Two check valves in each dispenser need a cage that guides a 6 mm glass ball, limits its lift and lets the liquid past, so 20,000 are wanted a year. From the top face of the ball's seat, the cage has a bore of 8.41 mm and a length of 12.5 mm up to a flat face with the outlet hole on the axis, and it must hold the seat down. The ball's centre rests at 1.64 mm over a 4 mm seat bore with a 45° cone, and the open valve should pass about as much as that bore. In one of the two valves a spring, 4.5 mm across, 8 mm long when free and of 0.23 N/mm, has to press on the ball from 3.96 mm up with about 0.2 N. Acids, solvents and 121 °C steam.

One cage serves both valves; the one without a spring leaves its pocket empty. It is turned from PTFE rod and slotted on the mill.

At 8.5 mm across it is 0.09 mm tight in its bore. A 4 mm slot, 9 mm deep, leaves two legs that press on the seat and guide the ball in a 6.3 mm bore.

At 5.4 mm the bore steps down to a 4.7 mm pocket, whose rim stops the ball after 1.9 mm of lift. The gap at the cone is then 1.9 x sin 45° = 1.3 mm, and round a 4.2 mm circle that is 18 mm², more than the seat's 12.6. The slot passes about 10 mm² beside the ball, and the 3.5 mm exit hole 9.6, about a quarter less than the seat.

The pocket ends at 11 mm. The spring is then 7.04 mm long and presses with 0.96 x 0.23 = 0.22 N.

The part in CadQuery (millimetres):

```python
"""Retainer. A slotted cage: its two legs guide the ball and press on the seat; the pocket's rim stops the ball, and the pocket holds the spring."""

import cadquery as cq

WAY_D = 4
SEAT_D = 8.5
SEAT_H = 2.5
STACK_L = 15
CAGE_BORE, CAGE_DEPTH, POCKET_D, POCKET_DEPTH, CAGE_HOLE, CAGE_SLOT = 6.3, 5.4, 4.7, 11, 3.5, 9

result = (
    cq.Workplane("XY")
    .circle(SEAT_D / 2)
    .extrude(STACK_L - SEAT_H)
    .faces("<Z").workplane().hole(CAGE_BORE, CAGE_DEPTH)
    .faces("<Z").workplane().hole(POCKET_D, POCKET_DEPTH)
    .faces("<Z").workplane().hole(CAGE_HOLE, STACK_L)
    .cut(cq.Workplane("XY").box(2 * SEAT_D, WAY_D, 2 * CAGE_SLOT))
)
```
